- One of two folding blades on a drone's rotor that turns clockwise, seen from above.
- Pivot: an upright bolt with an 8 mm shoulder, 35 mm from the rotor's axis.
- Height at the bolt: 14 mm between hub and strap, less a 1.6 mm washer below and a 0.8 mm spring above.
- The hub's post comes within 21 mm of the bolt's axis; the blade must swing past it.
- The next rotor's axis is 895 mm away, with an equal rotor.
- Lift per blade: 71 N hovering at 3,300 rpm, 132 N at 4,600 rpm.
- Load changes some 20,000 times a flight, in wet and chemicals.
- 960 a year, plus spares.

Pull governs the eye and bending the root. At about 0.104 kg, with its centre 0.18 m out, the blade pulls with 4.3 kN at 4,600 rpm. Over 8 × 11.6 mm of bore that is 46 MPa.

At this number an injection mould pays, and glass-filled nylon is stiff and tough enough to try. The blade reaches 387 mm from the bolt, which leaves 51 mm between rotors. The eye is 32 mm across and clears the post by 5 mm.

The root is 10.5 mm deep out to 55 mm and thins to 4.4 mm at 145 mm. Moulded solid it would sink, so holes and four grooves core it from below, leaving 3.8 mm ribs along the blade under a 3 mm skin. The blade also rises 2 degrees from the eye, so its pull offsets part of the bending from lift. Wet nylon tires, so a fatigue run must come before release.

The part in CadQuery (millimetres):

```python
"""Blade CW."""

import math
import cadquery as cq

EYE_D = 32
EYE_T = 11
BOSS_D = 16
BOSS_T = 11.6
EYE_BORE = 8.25
BLADE_CONE = 2      # the blade rises from its eye, so that its own pull balances the thrust's moment at the root
EDGE_CROWN = 0.03   # the edges bulge by this share of their thickness, for draft
CHORD_STATIONS = (0, 0.03, 0.12, 0.3, 0.55, 0.8, 1)
BLADE_ROWS = [(5, 14.5, -14.5, 10.5, 0, 0, 9), (18, 15.5, -15.5, 10.5, 0, 0, 8.5), (32, 17, -19, 10.5, 8, 0.3, 6.5), (55, 21, -28, 10.5, 16, 1, 2.5), (80, 26, -41, 9, 19, 1.8, 0.9),
              (105, 29, -46, 6.5, 18, 2.2, 0.6), (145, 30, -45, 4.4, 15, 2.2, 0.6), (200, 29, -39, 4, 12.5, 2, 0.6), (260, 27, -32, 3.4, 10.5, 1.7, 0.6),
              (320, 24, -24, 2.8, 9, 1.2, 0.6), (360, 20, -16, 2.3, 8, 0.8, 0.6), (387, 15, -9, 1.9, 7, 0.5, 0.6)]
EYE_HOLES, EYE_HOLE_D, EYE_HOLE_PCD, EYE_HOLE_CHAMFER = 10, 3.8, 20.5, 0.7
GROOVES, GROOVE_START_W, ROOT_RIB, ROOT_SKIN, ROOT_FILLET, ROOT_DRAFT, ROOT_CORE_L = 4, 3, 3.8, 3, 1.2, 1, 14
CORE_LEAN = ROOT_CORE_L * math.tan(math.radians(ROOT_DRAFT))
GROOVE_ROWS = [(13.5, -13.5, ROOT_SKIN), (15, -16.5, ROOT_SKIN), (19, -22, ROOT_SKIN), (23.5, -27, ROOT_SKIN), (25.5, -28, 4), (25.5, -28, 5.5)]


def polar(r, angle):
    return r * math.cos(math.radians(angle)), r * math.sin(math.radians(angle))


def turned(profile):
    """A solid of revolution about z from (radius, height) corners."""
    return cq.Workplane("XZ").polyline(profile).close().revolve(360, (0, 0, 0), (0, 1, 0))


def aerofoil(row, hand, side, stations=CHORD_STATIONS):
    """Points (y, z) of a blade section's upper (side 1) or lower (-1) skin, from the leading edge back."""
    x, lead, trail, thick, pitch, camber, edge = row
    points, rise = [], max(x - EYE_D / 2, 0) * math.tan(math.radians(BLADE_CONE))
    for c in stations:
        y = lead + (trail - lead) * c
        half = edge / 2 + (thick - edge) / 2 * 2.6 * math.sqrt(c) * (1 - c)
        points.append((hand * y, rise + y * math.tan(math.radians(pitch)) + 4 * camber * c * (1 - c) + side * half))
    return points


def blade_form(hand):
    """The blade as a solid, along x from its bolt. hand 1 turns anticlockwise seen from above."""
    sections = []
    for row in BLADE_ROWS:
        upper, lower, crown = aerofoil(row, hand, 1), aerofoil(row, hand, -1), -hand * EDGE_CROWN * row[-1]
        sections.append(
            cq.Workplane("YZ", origin=(row[0], 0, 0))
            .spline(upper, parameters=CHORD_STATIONS)
            .sagittaArc(lower[-1], crown)
            .spline(lower[::-1], parameters=[1 - c for c in CHORD_STATIONS[::-1]])
            .sagittaArc(upper[0], crown)
            .wire()
            .val()
        )
    blade = cq.Workplane(obj=cq.Solid.makeLoft(sections))
    half = [(EYE_BORE / 2, BOSS_T / 2), (BOSS_D / 2 - 0.2, BOSS_T / 2), (BOSS_D / 2, EYE_T / 2), (EYE_D / 2 - 0.1, EYE_T / 2)]
    return blade.union(turned([*half, (EYE_D / 2, 0), *[(r, -z) for r, z in half[::-1]]]))


def core_section(x, *floor):
    """A drafted hollow's outline at x. It opens downward, from the two corners of its floor."""
    (y0, z0), (y1, z1) = sorted(floor)
    corners = [(y0 - CORE_LEAN, z0 - ROOT_CORE_L), (y1 + CORE_LEAN, z1 - ROOT_CORE_L), (y1, z1), (y0, z0)]
    outline = cq.Wire.makePolygon([cq.Vector(x, y, z) for y, z in corners], close=True)
    return outline.fillet2D(ROOT_FILLET, sorted(outline.Vertices(), key=lambda v: v.Z)[2:])


def blade_cores(hand):
    """The hollows under the root. The ribs between them run along the blade at its full depth."""
    floor, r = EYE_T / 2 - ROOT_SKIN, EYE_HOLE_D / 2
    holes = [polar(EYE_HOLE_PCD / 2, hand * ((GROOVES - 1) / 2 - k) * 360 / EYE_HOLES) for k in range(EYE_HOLES)]
    pin = turned([(0, floor - ROOT_CORE_L), (r + CORE_LEAN, floor - ROOT_CORE_L), (r, floor - EYE_HOLE_CHAMFER), (r - EYE_HOLE_CHAMFER, floor), (0, floor)]).val()
    cores = cq.Workplane("XY").pushPoints(holes).eachpoint(lambda loc: pin.moved(loc)).combine()
    for k, (x, y) in enumerate(holes[:GROOVES]):
        sections = [core_section(x, *[(y + s * GROOVE_START_W / 2, floor - 0.4) for s in (-1, 1)])]
        for row, (front, back, skin) in zip(BLADE_ROWS[1:], GROOVE_ROWS):
            pitch = (front - back) / GROOVES
            walls = [(row[1] - front + across) / (row[1] - row[2]) for across in (k * pitch + ROOT_RIB / 2, (k + 1) * pitch - ROOT_RIB / 2)]
            sections.append(core_section(row[0], *[(u, z - skin) for u, z in aerofoil(row, hand, 1, walls)]))
        cores = cores.union(cq.Workplane(obj=cq.Solid.makeLoft(sections, True)))
    return cores


hand = -1

result = blade_form(hand).cut(blade_cores(hand))
```
